A floor cleaning robot's drive wheel turns on a 20 mm axle, and this part carries the axle's bearings. Lengths count outward from the inner face of an 8 mm drive plate.

- Plate: 56 mm bore, four M8 screws on an 80 mm circle. They pass through into the gearmotor behind, whose pilot fills the bore up to 3.2 mm.
- Two bearings 47 mm across and 14 mm wide, at 4 to 18 mm and 35 to 49 mm.
- The gearmotor alone locates the axle lengthwise; the bearings must not.
- A 25 x 42 x 7 lip seal outboard of them keeps cleaning water out. It runs on a sleeve that ends at 61 mm.
- The wheel's web begins at 61 mm; from 21 mm on, its rim leaves a radius of 78 mm.
- Load: 1,030 N upward at 46 mm, with 515 N sideways at the tread, 100 mm from the axis.
- 400 a year.

Both bearings and the seal must share one axis, so I turn pilot, 47 mm H7 seat and seal bore in one chucking from 6061-T6, then drill and anodise it against the wet, with the 47 mm seat masked: a 15 µm coat would narrow it by 10 to 15 µm, and the outer rings could bind. One through seat serves both bearings. It ends in a shoulder at 49.8 mm, 0.8 mm past the outer bearing, and its inner end stands 0.8 mm from the gearmotor's pilot. The outer rings can slide, and the gearmotor keeps sole charge of the axle.

The outer bearing presses with (1,030 x 35 + 515 x 100) / 31 = 2.8 kN, which a 60 mm barrel with a 6.5 mm wall takes. A 100 mm flange, 10 mm thick, gives the four screws their seat. The tilting moment at its face is about 90 N m, and pulls the most loaded screws with some 0.5 kN each. The barrel ends at 58 mm, 3 mm short of the wheel's web.

The model, in build123d:

```python
"""Bearing housing."""

import math
from build123d import *

DRIVE_PLATE_T = 8
DRIVE_PCD = 80
PILOT_D = 56
BEARING_D, BEARING_WIDE, BEARINGS_AT, SEAL = 47, 14, (4, 35), (25, 42, 7)
PILOT_GAP = 0.8  # between the pilots of gear motor and bearing housing, so that both flanges grip the plate
BEARING_FLOAT = PILOT_GAP  # the gear motor alone locates the axle; its bearings can slide so far each way in their housing
CUT = Mode.SUBTRACT


def outline(points):
    """A face inside points (x, y) or (x, y, corner radius)."""
    with BuildSketch(mode=Mode.PRIVATE) as sketch:
        Polygon(*[p[:2] for p in points], align=None)
        for p in points:
            if len(p) > 2 and p[2]:
                fillet(sketch.vertices().sort_by_distance((*p[:2], 0))[0], p[2])
    face = sketch.sketch.face()
    return face if face.normal_at().Z > 0 else -face


def polar(r, angle):
    return r * math.cos(math.radians(angle)), r * math.sin(math.radians(angle))


def around(r, count, start=0):
    return [polar(r, start + 360 * k / count) for k in range(count)]


def rod(d, z0, z1, spots=((0, 0),), mode=Mode.ADD, plane=Plane.XY):
    add([Solid.make_cylinder(d / 2, z1 - z0, Plane(plane.from_local_coords((x, y, z0)), plane.x_dir, plane.z_dir)) for x, y in spots], mode=mode)


def bore(d, z0, z1, spots=((0, 0),), plane=Plane.XY):
    rod(d, z0, z1, spots, CUT, plane)


def chamfered(profile):
    """Points (radius, z) of a profile whose corners may have a chamfer as a third value."""
    points = []
    for before, p, after in zip(profile[-1:] + profile, profile, profile[1:] + profile[:1]):
        ends = [Vector(*p[:2]) + (Vector(*q[:2]) - Vector(*p[:2])).normalized() * p[2] for q in (before, after)] if len(p) > 2 else [Vector(*p)]
        points += [(round(v.X, 3), round(v.Y, 3)) for v in ends]
    return points


def turned(profile, mode=Mode.ADD):
    revolve(Plane.XZ * outline(chamfered(profile)), Axis.Z, mode=mode)


B0, B1 = BEARINGS_AT
HOUSING_END = B1 + BEARING_WIDE + 2 + SEAL[2]
BORE_R, BORE_END = BEARING_D / 2, B1 + BEARING_WIDE + BEARING_FLOAT  # H7
HOUSING_PROFILE = [(BORE_R, B0, 0.5), (PILOT_D / 2 - 0.15, B0, 0.5), (PILOT_D / 2 - 0.15, DRIVE_PLATE_T), (50, DRIVE_PLATE_T, 0.5), (50, 18, 0.5), (30, 18), (30, HOUSING_END, 1),
                   (SEAL[1] / 2, HOUSING_END, 0.5), (SEAL[1] / 2, BORE_END), (BORE_R, BORE_END)]

with BuildPart() as part:
    turned(HOUSING_PROFILE)
    bore(9, 0, 20, around(DRIVE_PCD / 2, 4, 45))

result = part.part
```
